- Job: hold the upper eye of the linear actuator that lifts a floor scrubber's brush deck. Two of these stand side by side with the eye between them.
- Datum: top of the 8 mm steel floor plate, straight below the eye's pin.
- Pin: 8 mm, across the machine, 117 mm up. The eye is 20 mm wide.
- Floor plate: open from 25 mm ahead of the pin to 25 mm behind it, where the actuator passes through.
- Actuator body: starts 16 mm below the pin, and reaches 20 mm ahead of it and behind it. It also spreads sideways under both pieces.
- Load: 1,000 N peak, straight down, shared by the two.
- Indoors, damp. 600 a year.

The pin hangs over an opening, so the support has to stand beside it and reach across. Each piece is a bracket laser-cut from 6 mm S235, with a column ahead of the opening and an arm back to the pin.

The foot runs from 30 to 80 mm ahead of the pin: 5 mm clear of the opening and 10 mm clear of the actuator. The arm ends 13 mm below the pin, which leaves 3 mm over the actuator's body.

Each plate carries 500 N. The column is weakest just under the arm, where it is 30 mm wide and its middle lies 45 mm from the load: 500 × 45 / 924 = 24 MPa, plus 3 MPa of direct load. S235 yields at 235 MPa.

A 20 mm tab drops into a slot in the floor plate, which places the piece for welding. It stops 2 mm short of the far face, to leave room for a plug weld. The pin hole is 8.2 mm.

CAD program (build123d, mm):

```python
"""Gallows. Drawn lying flat: x points to the machine's rear, y up, and z through the plate's thickness.
The datum, on top of the floor plate straight below the pin, lies at x = -86, y = 271."""

from math import sqrt
from build123d import *

SIDES = (1, -1)
UP = (0, 0, 1)
WALL = 3
SLOT_Z = (274, 326)


def front(y):
    """The upright plane at y that looks ahead; its sketch has x and z."""
    return Plane.XZ.offset(-y)


def side(x):
    """The upright plane at x that looks to the right; its sketch has y and z."""
    return Plane.YZ.offset(x)


def outline(*corners):
    """A sketch through corners (u, v), or (u, v, radius) where they are rounded."""
    points = [c[:2] for c in corners]
    turn = sum(a[0] * b[1] - a[1] * b[0] for a, b in zip(points, points[1:] + points[:1]))
    with BuildSketch() as sketch:
        Polygon(*(points if turn > 0 else points[::-1]), align=None)
        for u, v, *radius in corners:
            if radius and radius[0] > 0:
                fillet(sketch.vertices().sort_by_distance((u, v, 0))[0], radius[0])
    return sketch.sketch


def drill(places, d, depth, above=1):
    """Holes in the part that is being built, from each place along its -z."""
    with Locations(*[place * Pos(0, 0, above) for place in places]):
        Cylinder(d / 2, depth + above, align=(Align.CENTER, Align.CENTER, Align.MAX), mode=Mode.SUBTRACT)


def block(width, length, z0, z1, at=(0, 0), r=0, mode=Mode.ADD):
    corners = [(at[0] + a * width / 2, at[1] + b * length / 2, r) for a, b in ((1, 1), (-1, 1), (-1, -1), (1, -1))]
    extrude(Plane.XY.offset(z0) * outline(*corners), z1 - z0, dir=UP, mode=mode)


def plate(sketch, t, holes=(), taps=()):
    """Adds a flat plate to the part that is being built; holes and taps are (u, v, diameter)."""
    extrude(sketch, t, dir=UP)
    for u, v, d in (*holes, *taps):
        drill([Pos(u, v, t)], d, t)


def lengthwise(x, t):
    """The place of a plate drawn in y and z, whose middle lies at x."""
    return side(x - t / 2).location


def crosswise(y, t):
    """The place of a plate drawn in x and z, whose middle lies at y."""
    return front(y + t / 2).location


FLOOR_T, PLATE_T, FLOOR_TOP = 8, 6, SLOT_Z[0] - WALL
RAIL_X, HANGER_X, KEEL_X = 230, 323, 151
CASTER_PLATE = (92, 72, 8)
EDGE_REACH = 14
GUARD_Z = 74
GUARD_X = 416 - EDGE_REACH
GUARD_Y = -471 + EDGE_REACH
LINK = 200
LIFT_Y = -86
LIFT_EYE_Z = 120
ACTUATOR = 268
EAR_X = 13.5
SWING_Y = 90
SQUEEGEE_LIFT = 45
FORK_SPRING = 25
ROPE_EYE_X = 360
CARRIER_PIN_Y = SWING_Y + sqrt(LINK**2 - (SQUEEGEE_LIFT / 2) ** 2)
ROPE_Y = CARRIER_PIN_Y - FORK_SPRING
ISOLATOR_AT = (85, 400, 455)
TAB = 20
WEB_Y = 113
TABBED = {
    "keel": ([lengthwise(s * KEEL_X, PLATE_T) for s in SIDES], (-300, -40, 220)),
    "rail": ([lengthwise(s * RAIL_X, PLATE_T) for s in SIDES], (88, 150)),
    "hanger": ([lengthwise(s * HANGER_X, PLATE_T) for s in SIDES], (55, 155)),
    "web": ([Pos(0, WEB_Y) * Rot(0, 0, 90 - s * 90) * crosswise(0, PLATE_T) for s in SIDES], (276,)),
    "cheek": ([lengthwise(s * CASTER_PLATE[0] / 2 - s * PLATE_T / 2, PLATE_T) for s in SIDES], (-281,)),
    "guard": ([Pos(s * GUARD_X, -222, GUARD_Z) * Rot(0, 0, 90 - s * 90) * crosswise(0, PLATE_T) for s in SIDES]
              + [Pos(s * 255, GUARD_Y, GUARD_Z) * Rot(0, 0, -90) * crosswise(0, PLATE_T) for s in SIDES], (-36,)),
    "gallows": ([lengthwise(s * EAR_X, PLATE_T) for s in SIDES], (LIFT_Y - 55,)),
    "ear": ([Pos(ROPE_EYE_X, 0) * crosswise(ROPE_Y + s * EAR_X, PLATE_T) for s in SIDES], (0,)),
    "isolator": ([crosswise(ISOLATOR_AT[1] - PLATE_T / 2, PLATE_T)], (220,))}


def tabs(name, z, way=1):
    """Adds its tabs to the plate that is being built; z is its edge. They end 2 short of the floor plate's far face, for a plug weld."""
    for u in TABBED[name][1]:
        block(TAB, FLOOR_T - 2, 0, PLATE_T, (u, z + way * (FLOOR_T - 2) / 2))


CLEVIS_D = 8

y, z = LIFT_Y, LIFT_EYE_Z + ACTUATOR
corners = [(y - 80, FLOOR_TOP), (y - 30, FLOOR_TOP), (y - 30, z - 13, 5), (y + 14, z - 13, 10), (y + 14, z + 16, 12), (y - 55, z + 16, 20)]
with BuildPart() as part:
    plate(outline(*corners), PLATE_T, [(y, z, CLEVIS_D + 0.2)])
    tabs("gallows", FLOOR_TOP, -1)

result = part.part
```
